The lid of our furnace is a round box packed with insulation, and you have its side wall. Heights count from the top of the lid's bottom flange, a stainless ring of 1080 mm outside diameter on which the wall stands and is welded.

A top plate, 1042 mm in diameter and 6 thick, is welded inside the wall with its upper face at 310. The fibre discs inside measure 1041.6. On one side, a vertical 12 mm web from the lid's arm is welded to the outside from height 20 upward. A 12 mm guide plate is welded on at height 20, 110° round from the web.

The whole lid weighs 430 kg. The arm is also welded to the top plate, so treat all of the weight as hanging evenly on this wall. The outside is only warm. We need 60 a year.

Behind the insulation the wall stays cool and never meets the process gas, so it can be S235, which costs less than stainless and takes paint.

It is one strip, cut to length, rolled to a cylinder and closed with a single seam. The seam lies under the arm's web, which covers all but its lowest 20 mm and stiffens it.

The inside diameter is 1042, to take the top plate, and the height is 310, so that the plate ends flush. The outside diameter of 1050 leaves 15 mm of flange all round for the outer weld.

Strength doesn't set the thickness: 4.2 kN spread evenly over a ring of 13,100 mm² is 0.3 MPa. The 4 mm are there to keep the cylinder round in handling and to take welds to much thicker plates, the 12 mm web and the flange, without burning through. The wall weighs about 32 kg.

CAD program (CadQuery, mm):

```python
"""Lid drum."""

import cadquery as cq

SHELL_H = 1320
SEAM_A = 180
FLANGE_T = 30
SEAT_Z = SHELL_H + FLANGE_T
LID_R = 525
LID_T = 4
LID_TOP = 1675
LID_FLANGE_T = 15
DRUM_Z = SEAT_Z + LID_FLANGE_T

drum = (
    cq.Workplane("XY")
    .circle(LID_R)
    .circle(LID_R - LID_T)
    .extrude(LID_TOP - DRUM_Z)
    .rotate((0, 0, 0), (0, 0, 1), SEAM_A)  # the seam lies under the web
)

result = drum
```
